The feet of a scissor lift turn on pins in welded forks. The arm frames and the forks are welded separately, so a foot rarely sits in the middle of its fork. Design the piece that fills the gap on each side.

- Fork ears: 94 mm apart.
- Foot boss: 80 mm long, 75 mm across, bore edge 46 mm.
- The foot may sit up to 3 mm off centre.
- Pin: 40 mm, its axis 39 mm above the fork's base. The welds in the corners between ears and base are 6 mm.
- The foot must turn freely, with little side play.
- Side load: 2.8 kN.
- It goes in before the pin, through the fork's open side.
- Damp halls; greased pin.
- 192 a year.

With the foot centred, the gap is (94 - 80) / 2 = 7 mm; with the foot 3 mm off, it is anywhere from 4 to 10. One fixed thickness can't suit that, so this is a plain turned ring that starts 10 mm thick and is faced to fit at assembly. For a centred foot it ends at 6.7, which leaves 0.3 mm of play on each side.

The outside is 62 mm. Its rim then ends 8 mm above the fork's base and clears the 6 mm weld. The bore is 40.5, so the ring hangs loosely on the 40 mm pin and never guides it.

On the boss it bears between 46 and about 61 mm, some 1,260 mm². The 2.8 kN makes 2.2 MPa, low enough for zinc-plated S235 under slow, greased movement. The edges have 0.5 mm chamfers so that it slides in easily. Facing takes the zinc and the chamfers off one side: chamfer that side again, grease it and turn it toward the boss, where the pin's grease keeps rust away.

CAD program (FreeCAD, mm):

```python
"""Fork washer. One on each side of a foot boss. Drawn 6.7 thick, as faced for a centred foot; turn it 10 thick, and face it to 3.7 to 9.7 to suit the frames as welded."""

import FreeCAD as App
import Part
from FreeCAD import Vector

FOOT_PIN_D = 40
FORK_WASHER_D, FORK_PLAY, FORK_ROOM = 62, 0.3, 7  # beside a boss: room for fillets of 6, and for welded spans that stray by 3


def stepped(z, *steps, edge=1, inside=False):
    """Points (d, z) along steps (d, length) that start at z, with each exposed corner chamfered."""
    way, points = -1 if inside else 1, []
    for k, (d, length) in enumerate(steps):
        first, last = (not 0 <= j < len(steps) or way * (d - steps[j][0]) > 2 * edge for j in (k - 1, k + 1))
        points += [(d - way * 2 * edge, z), (d, z + edge)] if first else [(d, z)]
        z += length
        points += [(d, z - edge), (d - way * 2 * edge, z)] if last else [(d, z)]
    return points


FORK_WASHER_OUTSIDE = stepped(0, (FORK_WASHER_D, FORK_ROOM - FORK_PLAY), edge=0.5)
FORK_WASHER_INSIDE = stepped(0, (FOOT_PIN_D + 0.5, FORK_WASHER_OUTSIDE[-1][1]), edge=0.5, inside=True)
outside = FORK_WASHER_OUTSIDE
inside = FORK_WASHER_INSIDE

points = [Vector(d / 2, 0, z) for d, z in [*outside, *inside[::-1]]]
profile = Part.Face(Part.makePolygon(points + points[:1]))
body = profile.revolve(Vector(0, 0, 0), Vector(0, 0, 1), 360)

result = body
Part.show(result)
```
